Fingers must turn a flat steel cam behind a cart's door by a quarter turn, through a plastic boss that is 31 mm across at its face. With that face as datum, the bore starts at 13.8 mm, narrows by 0.5° a side and is 28.5 mm long; the 3 mm cam, with an 8.1 mm square hole, lies from 29.7 to 32.7 mm deep, is held by a 4.2 x 19 mm screw and a 12 mm washer, and is pushed away from the door by a 22 N spring. Outwards there are 17 mm before the knob would stand beyond the cart's wall bumpers, and 12,000 are needed a year for indoor use.

The knob is a bearing as well as a grip, so I mould it in acetal, which slides well on the door's plastic and holds a thread-forming screw.

The grip is a wing 26 mm long and 4.6 mm thick. It stands 14 mm out, inside the 17 mm allowed. Under it a 28 mm flange rests on the boss; the spring pulls it down, and the friction keeps the knob where it is left.

The shank starts at 13.4 mm and tapers like the bore, so it has 0.2 mm of play a side all the way and can't wedge, because the flange seats first. It ends in a shoulder 29.7 mm down, where the cam sits.

The 8 mm square beyond it is only 2.7 mm long. The washer therefore clamps the 3 mm cam against the shoulder and doesn't bottom on the square. A 3.4 mm blind pilot takes the screw.

CAD program (CadQuery, mm):

```python
"""Latch knob; z points out of the door, and the boss's face lies at z = KNOB_Z (15.5), not at 0."""

import cadquery as cq

DRAFT = 0.5
SHOW_DRAFT = 1
KNOB_BOSS = 32
KNOB_Z = 15.5
WING_L = 26
WING_H = 14
SHANK = 13
SQUARE = 8
CAM_Z = -14.2
CAM_T = 3

top = KNOB_Z + WING_H

wing = (
    cq.Workplane("XY", origin=(0, 0, KNOB_Z + 1))
    .rect(2 * WING_L, 4.6)
    .extrude(top - KNOB_Z - 1, taper=2)
)
outline = (
    cq.Workplane("XZ", origin=(0, KNOB_BOSS, 0))
    .polyline([
        (WING_L / 2, KNOB_Z),
        (WING_L / 2 - 0.5, top),
        (-WING_L / 2 + 0.5, top),
        (-WING_L / 2, KNOB_Z),
    ])
    .close()
    .extrude(2 * KNOB_BOSS)
    .edges("|Y")
    .edges(">Z")
    .fillet(11)
)
flange = (
    cq.Workplane("XY", origin=(0, 0, KNOB_Z))
    .circle(WING_L / 2 + 1)
    .extrude(2.5, taper=SHOW_DRAFT)
)
shank = (
    cq.Workplane("XY", origin=(0, 0, KNOB_Z))
    .circle((SHANK + 0.4) / 2)
    .extrude(CAM_Z - KNOB_Z, taper=DRAFT)
)
square = (
    cq.Workplane("XY", origin=(0, 0, CAM_Z))
    .rect(SQUARE, SQUARE)
    .extrude(-(CAM_T - 0.3))
    .edges("|Z")
    .fillet(0.8)
)
bore = (
    cq.Workplane("XY", origin=(0, 0, CAM_Z - CAM_T))
    .circle(3.4 / 2)
    .extrude(KNOB_Z + 1.5 - (CAM_Z - CAM_T), taper=DRAFT)
)

result = wing.intersect(outline).union(flange).union(shank).union(square).cut(bore)
```
